Dough is squeezed into a sheet between two equal rollers, and the sheet then rides on this one to be cut and peeled off. Datum: the middle of the roller's length, on its axis.

- The other roller's axis is 66 mm away when the sheet is 1.5 mm thick.
- The sheet is 136 mm wide, centred.
- A press-fitted plug, 54.09 mm across and 11 mm long, closes each end, with its outer face at ±82.5 mm. Its inner edge has a 1 mm chamfer. It must seat against a stop.
- A 16 mm shaft runs through the middle.
- Load: 400 N spread along the sheet.
- A taut 0.35 mm steel wire lies across the face and leaves over both ends.
- Mass: 0.7 kg at most. Damp dough, wiped clean. 1,500 a year.

Two equal rollers 66 mm apart with a 1.5 mm gap are 64.5 mm across, and the plugs set the length at 165 mm. What remains open is the inside.

Left solid but for the plugs' seats and the shaft's bore, it would weigh 1.24 kg in aluminium. A tube with a 50 mm bore weighs 0.56 kg, within the limit, and its 7.25 mm wall still bends by less than a hundredth of a millimetre under 400 N. It is also stiff enough to hold in a chuck, so I turn it from 6061 tube.

Each end is bored to 54 mm for 11 mm. The step down to 50 mm is the plug's stop, and the plug's 0.09 mm of interference holds it. The wall there is 5.25 mm.

The plug's chamfer sets the bore between the seats: it leaves the plug an end face 52.09 mm across, which would meet the step to a 52 mm bore on a ring only 0.05 mm wide. With 50 mm the ring is 1 mm wide.

A 3 mm chamfer on both ends takes away the sharp corner where the wire comes on and off.

The part in FreeCAD (millimetres):

```python
"""Front roller. z runs along its axis from one end; the brief's datum is at z = 82.5."""

import FreeCAD as App
import Part
from FreeCAD import Vector

ROLLER_D = 64.5
FRONT_L = 165
FRONT_CHAMFER = (3, 3)
TUBE_BORE = 50  # leaves a 1 mm ring for the chamfered plug to seat on
PLUG_D = 54
PLUG_L = 11
length = FRONT_L
edge = FRONT_CHAMFER

roller = Part.makeCylinder(ROLLER_D / 2, length)
rims = [e for e in roller.Edges if isinstance(e.Curve, Part.Circle)]
roller = roller.makeChamfer(*edge, rims)

bore = Part.makeCylinder(TUBE_BORE / 2, length)
top_seat = Part.makeCylinder(PLUG_D / 2, PLUG_L, Vector(0, 0, length - PLUG_L))
bottom_seat = Part.makeCylinder(PLUG_D / 2, PLUG_L)
roller = roller.cut(bore).cut(top_seat).cut(bottom_seat)

result = roller
Part.show(result)
```
